- Mounts the magnet ring that reads a robot joint's output angle, on the end of a thin shaft.
- Datum: that shaft's end face; "behind" is toward the sensor board.
- Shaft: 3.97 diameter for 3.5 forward, M2 thread in its end, then a 5.6 collar with a flat 2.3 from the axis, 3.5 to 5.0 forward. The angle must repeat after removal.
- Magnet ring: 7 bore, 18.5 outside, 1.2 thick, bonded; front face 1.7 behind, within 0.05.
- Sensor chips: 3.3 behind, outside 3.4 radius. Board: 4.2 behind.
- Round it turns a faster part: 7.4 bore from 0.5 behind to 3.8 forward, with a flat face at 0.5 behind.
- Turns at 32 rpm, no load, dry.
- 1,000 a year.

One small screw has to fix height, centre and angle, so each gets its own surface. The piece is turned from 6061-T6: hub and bore first, then the ring's pilot with the hub in a collet, and the lug is milled.

Height comes from the shaft's end, which meets a shoulder inside the 4.0 bore. The hub stops 0.2 mm short of the collar, so only that shoulder seats. Angle comes from a lug 1.4 mm long beside the collar's flat, with 0.05 mm play. On so narrow a flat that repeats the angle only to about 2° either way, so the encoder's zero must be set again after service.

The 6.6 mm hub runs in the faster part's 7.4 bore with 0.4 mm all round. The disc in front of the ring is 0.8 mm thick, which leaves 0.4 mm to that part's face. A 6.96 pilot, 0.9 high, centres the ring.

The M2 screw's head sits in a 4.2 mm counterbore. It stands out 0.6 mm and stays 1 mm off the board.

The part in CadQuery (millimetres):

```python
"""Output ring seat. Origin: the face that takes the magnet ring. The hub's end is cut away but for the lug."""

import cadquery as cq

GLUE_PLAY = 0.04
EDGE = 0.2
LEAD = 0.3
CLEAR = {2: 2.4, 2.5: 2.9, 3: 3.4}
RETURN_SEAT_D = 4
RETURN_LOW_Z = 14.2
COLLAR_Z = 17.7
CONE_LOW_Z = 19.2
FLAT_Y, FLAT_PLAY = 2.3, 0.05  # a flat on the collar, and a lug of the seat beside it, clock the output's ring
CARRIER_Z = 17
OUTPUT_RING = (7, 18.5)
MAGNET_RING_T = 1.2
READ_GAP = 0.4
SENSOR_T = 0.9
SEAT_LIP_T = 0.9
OUTPUT_WEB_T = 0.8
OUTPUT_HUB_D, OUTPUT_HUB_Z, LUG_Z = 6.6, COLLAR_Z - EDGE, CONE_LOW_Z - LEAD
TAIL_HEAD_ROOM_D = 4.2
TAIL_SCREW_Z = 13
ENCODER_POST_L = 7
ENCODER_TOP_Z = CARRIER_Z - ENCODER_POST_L
MAGNET_RING_Z = ENCODER_TOP_Z + SENSOR_T + READ_GAP
SEAT_Z = MAGNET_RING_Z + MAGNET_RING_T
OUTPUT_SEAT_OUTSIDE = [
    (OUTPUT_RING[0] - GLUE_PLAY, SEAT_Z - SEAT_LIP_T, EDGE), (OUTPUT_RING[0] - GLUE_PLAY, SEAT_Z),
    (OUTPUT_RING[1], SEAT_Z), (OUTPUT_RING[1], SEAT_Z + OUTPUT_WEB_T, EDGE),
    (OUTPUT_HUB_D, SEAT_Z + OUTPUT_WEB_T), (OUTPUT_HUB_D, LUG_Z, EDGE)]
OUTPUT_SEAT_INSIDE = [
    (TAIL_HEAD_ROOM_D, SEAT_Z - SEAT_LIP_T), (TAIL_HEAD_ROOM_D, TAIL_SCREW_Z), (CLEAR[2], TAIL_SCREW_Z), (CLEAR[2], RETURN_LOW_Z),
    (RETURN_SEAT_D, RETURN_LOW_Z), (RETURN_SEAT_D, OUTPUT_HUB_Z - LEAD), (RETURN_SEAT_D + 2 * LEAD, OUTPUT_HUB_Z), (RETURN_SEAT_D + 2 * LEAD, LUG_Z)]


def chamfered(outside, bore):
    """The closed half section as (radius, height) corners, with its chamfers cut."""
    corners = [(cq.Vector(c[0] / 2, c[1]), c[2] if len(c) > 2 else 0) for c in [*outside, *bore[::-1]]]
    points = []
    for k, (corner, size) in enumerate(corners):
        neighbours = corners[k - 1][0], corners[(k + 1) % len(corners)][0]
        points += [corner + (other - corner).normalized() * size for other in neighbours] if size else [corner]
    return [(p.x, p.y) for p in points]


def half_section(outside, bore, datum=0):
    """The sketch of a turned piece whose origin lies at the height datum."""
    return cq.Workplane("XZ").polyline([(r, z - datum) for r, z in chamfered(outside, bore)]).close()


seat = half_section(OUTPUT_SEAT_OUTSIDE, OUTPUT_SEAT_INSIDE, SEAT_Z).revolve(360, (0, 0, 0), (0, 1, 0))
seat = seat.cut(
    cq.Workplane("XY", origin=(0, FLAT_Y + FLAT_PLAY - OUTPUT_HUB_D / 2, OUTPUT_HUB_Z - SEAT_Z))
    .box(2 * OUTPUT_HUB_D, OUTPUT_HUB_D, LUG_Z - OUTPUT_HUB_Z, centered=(True, True, False))
)

result = seat
```
